The sweep outlet under a floating pool cleaner must turn endlessly with little drag. This cap holds its stem up against the module and carries the lower half of its bearing.

Datum: the end faces of four 7 mm bosses, z=0, z upward, on the stem's axis. The bosses stand at 24 mm radius, at 50, 130, 230 and 310 degrees, and take ST3.5 screws. The stem has a 33.8 mm flange with its underside at z=-5.15, and below it a neck 24 mm across, narrowing 0.6 degrees a side. The flange has a ball groove on a 29 mm circle for 4 mm balls, whose centres lie at z=-6.6. The stem's upper nose runs in a journal centred at z=2.6. The elbow on the neck starts at z=-25.5. A 44 mm opening, notched for lugs, surrounds the cap.

Water pressure pushes the stem down with 45 N. A hose may pull sideways with 100 N at z=-71.5. It runs wet, without grease. Make 20,000 a year.

Two loads need two bearings. The steady 45 N goes to 21 balls in a groove in the cap's floor, about 2.1 N each. The groove's radius is 2.3 mm for a ball of 2 mm, and it is 0.6 mm deep.

The sideways pull would dent a plastic race, so a sleeve below the floor takes it. With the nose as the other support, the sleeve's lower end sees 100 × 74/27 = 274 N. With the floor, this journal is 16.5 mm long; it follows the neck's taper and leaves 0.2 mm of play on the diameter.

Acetal suits both: it slides on the wet stem and makes a hard enough race. The cup is 40 mm across outside and 35 mm inside, 0.6 mm clear of the flange all round. Four lugs carry the screws, and shallow pockets slip over the bosses, so the cap centres itself. It is moulded in two halves, parted at the mouth, with race and journal on one core so that they stay concentric.

The part in CadQuery (millimetres):

```python
"""Swivel cap. An open cup, piloted on the module's four bosses, whose end faces, the brief's z=0, lie at z=-17.5 here. The groove in its floor is the lower race, and its sleeve the lower journal."""

import math
import cadquery as cq

WALL = 2.5
DRAFT = 1.0
BORE_DRAFT = 0.6
CLEAR_D = 3.9
BOSS_D = 7
PILOT_RIM_H = 1.5
PILOT_DRAFT = 12
FIT = 0.2
CAP_SCREW_R = 24
CAP_SCREW_ANGLES = (50, 130, 230, 310)
BALL_D = 4
BALL_CIRCLE = 29
RACE_DEPTH = 0.6
RACE_R = 2.3
CAP_D, CAP_BORE, CAP_TOP_Z, CAP_FLOOR_Z, CAP_FLOOR, CAP_END_Z, CAP_LUG_H = 40, 35, -16, -25.5, 2.8, -42, 3.5
CAP_SEAT_Z = CAP_TOP_Z - PILOT_RIM_H
BALL_Z = CAP_FLOOR_Z - RACE_DEPTH + BALL_D / 2
RACE_Z = BALL_Z + BALL_D / 2 - RACE_DEPTH + 0.05
STEM_D = 24
STEM_FLANGE_H = 2.8
DRUM_END_Z = RACE_Z + STEM_FLANGE_H + 0.6
RUNNING = 0.2  # play on the diameter between the stem's neck and its journal
LUG_D = 10


def taper(length, angle=DRAFT):
    return abs(length) * math.tan(math.radians(angle))


def turned(profile):
    """A solid of revolution about Z from (radius, z) points."""
    return cq.Workplane("XZ").polyline(profile).close().revolve(360, (0, 0, 0), (0, 1, 0))


def cap_lug(width=LUG_D):
    """One lug, on +X, narrowing downward from the cap's top."""
    return (
        cq.Workplane("XY")
        .center(CAP_SCREW_R * 0.85, 0)
        .slot2D(CAP_SCREW_R * 0.3 + width, width)
        .extrude(PILOT_RIM_H + CAP_LUG_H, taper=DRAFT)
        .rotate((0, 0, 0), (1, 0, 0), 180)
        .translate((0, 0, CAP_TOP_Z))
    )


def stem_radius(z):
    """The stem narrows both ways from its flange."""
    return STEM_D / 2 - taper(max(z - DRUM_END_Z, RACE_Z - z), BORE_DRAFT)


def cap_bore():
    """The cup's inside, and the journal for the stem's neck."""
    top, end = (stem_radius(z) + RUNNING / 2 for z in (CAP_FLOOR_Z - 0.5, CAP_END_Z))
    return turned([
        (0, CAP_TOP_Z),
        (CAP_BORE / 2 + taper(CAP_TOP_Z - CAP_FLOOR_Z), CAP_TOP_Z),
        (CAP_BORE / 2, CAP_FLOOR_Z),
        (top + 0.5, CAP_FLOOR_Z),
        (top, CAP_FLOOR_Z - 0.5),
        (end, CAP_END_Z),
        (0, CAP_END_Z),
    ])


def screw_hole():
    """One screw's hole, on +X, with the flared pilot for its boss."""
    pilot = (BOSS_D + FIT / 2) / 2
    return turned([
        (0, CAP_TOP_Z),
        (pilot + taper(PILOT_RIM_H, PILOT_DRAFT), CAP_TOP_Z),
        (pilot, CAP_SEAT_Z),
        (CLEAR_D / 2, CAP_SEAT_Z),
        (CLEAR_D / 2, CAP_SEAT_Z - CAP_LUG_H),
        (0, CAP_SEAT_Z - CAP_LUG_H),
    ]).translate((CAP_SCREW_R, 0, 0))


r, floor, sleeve = CAP_D / 2, CAP_FLOOR_Z - CAP_FLOOR, stem_radius(CAP_END_Z) + WALL
cap = turned([
    (0, CAP_TOP_Z),
    (r, CAP_TOP_Z),
    (r - taper(CAP_TOP_Z - floor), floor + 1),
    (r - 1.2, floor),
    (sleeve + 1.2, floor),
    (sleeve + taper(floor - CAP_END_Z), floor - 1),
    (sleeve, CAP_END_Z),
    (0, CAP_END_Z),
])
for angle in CAP_SCREW_ANGLES:
    cap = cap.union(cap_lug().rotate((0, 0, 0), (0, 0, 1), angle))

cap = cap.cut(cap_bore())
for angle in CAP_SCREW_ANGLES:
    cap = cap.cut(screw_hole().rotate((0, 0, 0), (0, 0, 1), angle))

race = (
    cq.Workplane("XZ")
    .moveTo(BALL_CIRCLE / 2, CAP_FLOOR_Z - RACE_DEPTH + RACE_R)
    .circle(RACE_R)
    .revolve(360, (0, 0, 0), (0, 1, 0))
)
result = cap.cut(race)
```
